Four of these hold down the float tubes of an underwater vehicle, two a side, so 240 a year. One part must serve left and right.

Take y from the centre line and z from the frame's lower edge, in mm. The tube is 82 in diameter, its axis at y 107, z 226. Below lies a 15 thick bulkhead with the matching half seat; its top edge is at z 225.5, and its middle rises higher inboard of y 49, out of an inside corner of 4 mm radius. It has a pilot hole for a 4.8 x 50 screw at y 60, 20 deep. The side wall's inner face is at y 171, and a 4.2 screw comes through it at z 267. Both screws lie in the bulkhead's mid-plane. Stay under the wall's top edge at z 282. In water a tube lifts with about 10 N; someone picking the vehicle up by its tubes puts some 40 N on each cap. Hands will touch it.

Loads of 40 N leave the shape to the tube, the two screws and the hands. A 15 mm PP sheet matches the bulkhead, is easily routed and takes the wall's screw without an insert.

The bore is 81.92 mm, a little under the tube, and the lower face stops at z 226.5. That leaves a 1 mm gap over the bulkhead, so the screw closes the cap on the tube and not on the plate below. The upright screw may go in first but is tightened last: without the wall's screw, it rolls the cap round the tube until its foot lands on the bulkhead, and the wall's hole is then over 1 mm off. At z 275 the top leaves 8 mm over the tube.

Inboard the cap steps down to a ledge at z 258. From there the 50 mm screw, with a 1 mm washer, passes 31.5 mm of cap and bites 16.5 mm into the bulkhead. Outboard, a 3.2 mm pilot 16 mm deep meets the wall's screw.

Both holes lie in mid-thickness, so the cap can be turned round for the other side. Its face edges are rounded to 1.5 mm.

The part in CadQuery (millimetres):

```python
"""Tube cap. x is the brief's y, outward from the centre line; y is the brief's z, up from the frame's lower edge; z runs through the sheet."""

import cadquery as cq

BOARD = 15
SMALL_EDGE = 1.5
CORNER = 4  # routed inside corners, and the cap's lower corner that clears the bulkhead's
PILOT = 3.2
PILOT_DEPTH = 16
BIG_CLEAR = 5.2
NIP = 0.08
INSIDE = 171
ROW_PITCH = 22.5
ROW_COUNT = 15
TOP_ROW = [(20 + k * ROW_PITCH, 267) for k in range(ROW_COUNT)]
TUBE_D = 82
FLOAT_Y = 107
FLOAT_Z = 226
DECK = 275  # top of the cap
CREST_HALF = 49
SPLIT = 1
CAP_LEDGE, CAP_SLOPE, CAP_SCREW_Y, CAP_SCREW_Z = 258, (69, 80), 60, TOP_ROW[0][1]


def outline(*corners):
    """A board through (x, y) corners; a third value rounds the corner."""
    board = cq.Workplane("XY").polyline([c[:2] for c in corners]).close().extrude(BOARD)
    for x, y, r in (c for c in corners if len(c) > 2):
        board = board.edges("|Z").edges(cq.selectors.NearestToPointSelector((x, y, BOARD / 2))).fillet(r)
    return board


low, inner = FLOAT_Z + SPLIT / 2, CREST_HALF + 1

tube = cq.Workplane("XY", origin=(FLOAT_Y, FLOAT_Z, 0)).circle((TUBE_D - NIP) / 2).extrude(BOARD)
screw = (
    cq.Workplane("XZ", origin=(CAP_SCREW_Y, CAP_LEDGE, BOARD / 2))
    .circle(BIG_CLEAR / 2)
    .extrude(CAP_LEDGE - low)
)
pilot = (
    cq.Workplane("YZ", origin=(INSIDE, CAP_SCREW_Z, BOARD / 2))
    .circle(PILOT / 2)
    .extrude(-PILOT_DEPTH)
)

cap = (
    outline(
        (inner, low, CORNER),
        (INSIDE, low),
        (INSIDE, DECK),
        (CAP_SLOPE[1], DECK, 6),
        (CAP_SLOPE[0], CAP_LEDGE, CORNER),
        (inner, CAP_LEDGE, 2),
    )
    .cut(tube)
    .faces("|Z")
    .edges()
    .fillet(SMALL_EDGE)  # the edges of the top and bottom faces
    .cut(screw)
    .cut(pilot)
)

result = cap
```
